The control gear of a winding machine is mounted on the bench and then put into the frame as one unit. This part carries it.

Datum: middle between the frame's two posts, at the top of the lower rail.
- Posts: 4 mm wall, flat rear faces from x ±497 to ±577, with M5 threads at x ±548, z 27.5 and 425.5.
- Opening between the rails: 453 mm high. A 1.5 mm floor sheet lies on the lower rail.
- Gear, about 10 kg, on M4 screws: drives at x 160, 230, 300 and 400 and a controller at x -30, all centred at z 328, with holes 174 mm apart in height (controller 134); a mains filter at x 420, z 88, holes 114 mm apart; a DIN rail at z 88, with holes at x -410, -25 and 360; a duct at z 188, with holes at x -420, 0 and 420.
- A circuit board, on M3 screws 190 x 90 mm apart, at x -290, z 328.
- The part must be earthed.
- Gear is replaced from the front of the plate only.
- 150 a year.

Screws must hold without nuts, because the plate's back is out of reach once it is in. So the sheet has to be thick enough to tap: 4 mm gives an M4 thread nearly six turns. Ten kilograms of gear would need less.

I cut it from galvanised DX51D, 1,130 x 430 mm with 4 mm corners. The zinc needs no paint, so metal-backed units touch a conducting face and an earth stud can be welded on. The threads are tapped in a jig after cutting.

Four 5.5 mm holes match the posts' threads. The plate reaches 17 mm past them and stays 12 mm inside the posts' outer edges. In height it leaves 11 mm to the lower rail, 9.5 mm to the floor sheet on it and 12 mm to the upper rail, so the loaded plate can be passed in without scraping.

It weighs about 15 kg bare and 25 kg with its gear, a lift for two people.

CAD program (CadQuery, mm):

```python
"""Mounting plate. Its origin lies 11 mm above the brief's datum."""

import cadquery as cq


def pm(half, centre=0):
    return (centre - half, centre + half)


def mid(span):
    return (span[0] + span[1]) / 2


def size(span):
    return span[1] - span[0]


def row(count, pitch, centre=0):
    return [centre + (k - (count - 1) / 2) * pitch for k in range(count)]


def grid(xs, zs):
    """Every point with one value from each axis."""
    return [(x, z) for x in xs for z in zs]


CLEARANCE = {3: 3.4, 4: 4.5, 5: 5.5, 6: 6.6, 8: 9, 10: 11}
FRAME_Z = (107, 660)
KNEE_SCREW_X, KNEE_SCREW_ZS = 548, row(3, 199, mid(FRAME_Z))
MOUNTING_PLATE_X, MOUNTING_PLATE_THICKNESS, MOUNTING_PLATE_Z = pm(565), 4, (168, 598)
SPINDLE_DRIVE = (85, 180, 160)
CONTROLLER = (190, 60, 120)
MAINS_FILTER = (60, 45, 100)
UPPER_ROW = 485
DUCT_ROW = 345
LOWER_ROW = 245
SPINDLE_DRIVE_AT, SLIDE_DRIVE_XS, CONTROLLER_AT, FILTER_AT = 400, row(3, 70, 230), -30, 420
BOARD = (200, 100, 1.6)
BOARD_AT = -290
DIN_RAIL_X = (-425, 375)

# Screw positions: x across the plate, z from the floor, as all heights above; the brief's datum is at z 157
MOUNTING_PLATE_SCREWS = grid(pm(KNEE_SCREW_X), KNEE_SCREW_ZS[::2])
DEVICE_SCREWS = (
    grid((SPINDLE_DRIVE_AT, *SLIDE_DRIVE_XS), pm(SPINDLE_DRIVE[2] / 2 + 7, UPPER_ROW))
    + grid([CONTROLLER_AT], pm(CONTROLLER[2] / 2 + 7, UPPER_ROW))
    + grid([FILTER_AT], pm(MAINS_FILTER[2] / 2 + 7, LOWER_ROW))
)
DIN_RAIL_SCREWS = grid(row(3, 385, mid(DIN_RAIL_X)), [LOWER_ROW])
DUCT_SCREWS = grid(row(3, 420), [DUCT_ROW])
BOARD_SCREWS = grid(pm(BOARD[0] / 2 - 5, BOARD_AT), pm(BOARD[1] / 2 - 5, UPPER_ROW))

# The piece has its origin in the middle of its underside
result = (
    cq.Workplane("XZ", origin=(0, -MOUNTING_PLATE_THICKNESS / 2, -MOUNTING_PLATE_Z[0]))
    .center(0, mid(MOUNTING_PLATE_Z))
    .rect(size(MOUNTING_PLATE_X), size(MOUNTING_PLATE_Z))
    .extrude(-MOUNTING_PLATE_THICKNESS)
    .edges("|Y")
    .fillet(4)
    .center(0, -mid(MOUNTING_PLATE_Z))
    .pushPoints(MOUNTING_PLATE_SCREWS)
    .hole(CLEARANCE[5])
    .pushPoints(DEVICE_SCREWS + DIN_RAIL_SCREWS + DUCT_SCREWS)
    .hole(4)
    .pushPoints(BOARD_SCREWS)
    .hole(3)
)
```
